Half a turn of a hand lever raises the sliding block of a pump head by 16 mm. The lever's shaft rides in the block, and this piece turns with that shaft in a fixed recess.

Datum: the shaft's axis with the head shut; y is up.
- Recess: level roof and floor, 28.3 mm apart, midway at y 7.9. It is 44.9 mm long, centred on the shaft, with rounded ends. From its back wall to the block is 8.8 mm.
- Shaft: 10 mm across, with two flats lying level when shut, at y −3 and y 2.5.
- A squeezed tube pushes the block up with 150 N. When shut, that push must hold the lever against its stop, not open it.
- It slides on glass-filled plastic, unlubricated.
- 3,000 a year.

A round disc set off-centre on the shaft does this. Trapped between roof and floor it can only move sideways, so half a turn shifts the shaft by twice the offset: 8 mm gives the 16 mm. Acetal runs dry and moulds with the driving bore in it.

The disc is 28 mm across, 0.3 mm less than the recess, and 8 mm thick. Its centre stands 5° past the top when shut, so the tube's push turns the lever onto its stop.

The disc's edge comes within 6 mm of the axis. A round bore would leave 1 mm of wall there; the flat at 3 mm leaves 3 mm.

The flats are unequal, so the cam can't go on half a turn round. They lie square to the rib, 5° from level, so it works either way over. With level flats it could go on back to front: its centre would then stand 5° short of the top, and the tube's push would turn the lever off its stop.

The shaft's designer is asked to turn the shaft's two flats to match: by 5° from level when shut, clockwise seen from the block, still 3 and 2.5 mm from the axis. Bore and shaft must change together: on a shaft with level flats this cam's centre would stand right at the top, and the push wouldn't hold the lever.

Pockets cored to a 2.5 mm floor keep the section even, with a rim of 2.2 mm. A 2 mm rib runs from the shaft through the disc's centre, nearly in line with the load when shut. The gate sits on a flat 0.2 mm deep, so its stub can't rub.

CAD program (FreeCAD, mm):

```python
"""Cam."""

from math import cos, radians, sin, sqrt, tan

import FreeCAD as App
import Part
from FreeCAD import Vector

DRAFT = 0.6
SHELL = 2.5
LEVER_Y = 38.5
CAM_D = 28
CAM_T = 8
THROW = 8
PAST_CENTRE = 5
CAM_AT = (THROW * sin(radians(PAST_CENTRE)), LEVER_Y + THROW * cos(radians(PAST_CENTRE)))
GATE_FLAT = CAM_AT[0] + CAM_D / 2 - 0.2
CAMSHAFT_D = 10
CAM_FLATS = (-3, 2.5)  # unequal, so that the cam can't go on half a turn round; square to the rib, so that it works either way over


def direction(start, end):
    """The unit vector from one point to another."""
    return (end - start).normalize()


def arc(middle, radius, start, end):
    """The shorter arc about a middle, between two unit directions."""
    halfway = (start + end).normalize()
    return Part.Arc(middle + start * radius, middle + halfway * radius, middle + end * radius).toShape()


def pocket_outline(z):
    """The pocket on the +x side of an upright web, at height z; it narrows downwards by its draft."""
    inset = (CAM_T - z) * tan(radians(DRAFT))
    outer_r = CAM_D / 2 - 2.2
    inner_r = CAMSHAFT_D / 2 + 1.8
    web = 1
    corner_r = 0.6
    shaft = Vector(0, 0, z)
    disc = Vector(0, THROW, z)

    # middles of the rounded corners: web to rim, rim to hub, hub to web
    far, near = outer_r - corner_r, inner_r + corner_r
    x = web + corner_r
    top = Vector(x, THROW + sqrt(far**2 - x**2), z)
    y = (near**2 - far**2 + THROW**2) / (2 * THROW)
    horn = Vector(sqrt(near**2 - y**2), y, z)
    low = Vector(x, sqrt(near**2 - x**2), z)

    to_web = Vector(-1, 0, 0)
    r = corner_r - inset
    return Part.Wire([
        arc(top, r, to_web, direction(disc, top)),
        arc(disc, outer_r - inset, direction(disc, top), direction(disc, horn)),
        arc(horn, r, direction(disc, horn), direction(horn, shaft)),
        arc(shaft, inner_r + inset, direction(shaft, horn), direction(shaft, low)),
        arc(low, r, direction(low, shaft), to_web),
        Part.LineSegment(low + to_web * r, top + to_web * r).toShape(),
    ])


centre = Vector(CAM_AT[0], CAM_AT[1] - LEVER_Y, 0)
cam = Part.makeCone(CAM_D / 2 - CAM_T * tan(radians(DRAFT)), CAM_D / 2, CAM_T, centre)
cam = cam.cut(Part.makeBox(CAM_D, 2 * CAM_D, CAM_T, Vector(GATE_FLAT, -CAM_D, 0)))

pocket = Part.makeLoft([pocket_outline(CAM_T), pocket_outline(SHELL)], True, True)
for side in (pocket, pocket.mirror(Vector(0, 0, 0), Vector(1, 0, 0))):
    cam = cam.cut(side.rotated(Vector(0, 0, 0), Vector(0, 0, 1), -PAST_CENTRE))

flats = CAM_FLATS[1] - CAM_FLATS[0] + 0.05
bore = Part.makeCylinder(CAMSHAFT_D / 2 + 0.05, CAM_T).common(
    Part.makeBox(2 * CAMSHAFT_D, flats, CAM_T, Vector(-CAMSHAFT_D, sum(CAM_FLATS) / 2 - flats / 2, 0))
)
cam = cam.cut(bore.rotated(Vector(0, 0, 0), Vector(0, 0, 1), -PAST_CENTRE)).removeSplitter()

result = cam
Part.show(result)
```
